An aluminium gripper head has an open guideway for two steel jaws. This piece makes the lip that keeps a jaw from being pulled out. Distances in mm run rearward from the head's front face, and outward from the guideway's mid-plane.

- Head: 46 wide; wall face, coated, at 7.9875, with a groove 0.5 deep and 6.525 wide that ends at 8.5. The wall has holes for countersunk M2.5 x 5 screws, ±14 from the middle and 5 back.
- Jaw: its body slides past at 5.75; its hook runs behind the lip at 8.515 and reaches out to 7.97. Wanted play 0.015 a face.
- Pull: 150 N forward, from the jaw's hook.
- The piece must go in from the side, after the jaws.
- It is a sliding face, greased, for the product's life.
- Two in each gripper, 800 a year.

Small screws in a thin aluminium wall shouldn't carry the jaw, so a tongue does. The plate is 46 x 8.5 mm. Its rear 6.5 mm stands 0.55 higher and slides sideways into the head's groove with 0.025 of play. The pull bears on 46 x 0.5 mm, or 6.5 MPa. The two M2.5 screws only hold the plate against the wall, and their threads are cut right through it.

With the head's coating the inner face lies 5.765 from the mid-plane, which gives the jaw its play. That makes the plate 2.7 mm thick at the tongue and 2.2 in front, where it stays 0.05 off the wall so that only the tongue seats.

I mill it from pre-hardened 42CrMo4 flat bar, so no heat treatment can bend so slim a piece afterwards. Faces, tongue and the edge that guides the hook are ground. Small chamfers at the rear corners help it into the groove.

The model, in build123d:

```python
"""Keeper plate. The lip of the T-slot, behind which a jaw's hook runs. Its tongue slides sideways into the head's groove, which locates it and takes the jaw's pull.

y runs rearward, with the head's front face at -40, and z outward from the guideway's mid-plane.
The plate is drawn as it lies in the uncoated head; the coating moves it 0.0125 inward."""

from build123d import *

LEAD_IN, EDGE = 0.4, 0.3
HEAD_W = 46
HEAD_FRONT = -40
GUIDE_H = 16
HARD_COAT = 0.025  # on the guideway too; half of it grows out of each face
SMALL_THREAD = 2.5
KEEPER_W = 8.5
KEEPER_X = 14
KEEPER_Y = -35
KEEPER_SCREW_L = 5
TONGUE_W = 6.5
TONGUE_H = 0.5
REBATE_PLAY = 0.05
JAW_T = 11.5
LIFT_PLAY = 0.015
Z = Vector(0, 0, 1)


def turned(profile, at=(0, 0, 0), way=Z, mode=Mode.ADD):
    """Revolves a profile of (diameter, distance) about the line from at along way."""
    frame = Plane(at, z_dir=way)
    with BuildSketch(Plane(at, x_dir=frame.x_dir, z_dir=-frame.y_dir)) as section:
        Polygon(*[(d / 2, s) for d, s in profile], align=None)
    revolve(section.sketch, Axis(at, way), mode=mode)


def bored(profile, at=(0, 0, 0), way=Z):
    turned([(0, profile[0][1]), *profile, (0, profile[-1][1])], at, way, Mode.SUBTRACT)


def counterbored(at, way, d, depth):
    bored([(d, 0), (d, depth)], at, way)


def block(xs, ys, zs, mode=Mode.ADD):
    with Locations((min(xs), min(ys), min(zs))):
        Box(*(abs(b - a) for a, b in (xs, ys, zs)), align=Align.MIN, mode=mode)


KEEPER_TO = HEAD_FRONT + KEEPER_W
KEEPER_UNDER = JAW_T / 2 + LIFT_PLAY + HARD_COAT / 2
KEEPER_OUTLINE = [(HEAD_W / 2, HEAD_FRONT), (HEAD_W / 2, KEEPER_TO - LEAD_IN), (HEAD_W / 2 - LEAD_IN, KEEPER_TO),
                  (LEAD_IN - HEAD_W / 2, KEEPER_TO), (-HEAD_W / 2, KEEPER_TO - LEAD_IN), (-HEAD_W / 2, HEAD_FRONT)]

with BuildPart() as plate:
    with BuildSketch(Plane.XY.offset(KEEPER_UNDER)):
        Polygon(*KEEPER_OUTLINE, align=None)
    extrude(amount=GUIDE_H / 2 + TONGUE_H - KEEPER_UNDER)
    with BuildSketch(Plane.XZ):
        with Locations((HEAD_W / 2, KEEPER_UNDER), (-HEAD_W / 2, KEEPER_UNDER)):
            RegularPolygon(EDGE, 4)
    extrude(amount=-HEAD_FRONT, mode=Mode.SUBTRACT)
    block((-HEAD_W, HEAD_W), (HEAD_FRONT, KEEPER_TO - TONGUE_W), (GUIDE_H / 2 - REBATE_PLAY, GUIDE_H), Mode.SUBTRACT)
    for x in (KEEPER_X, -KEEPER_X):
        counterbored((x, KEEPER_Y, KEEPER_UNDER), Z, SMALL_THREAD, KEEPER_SCREW_L)

result = plate.part
```
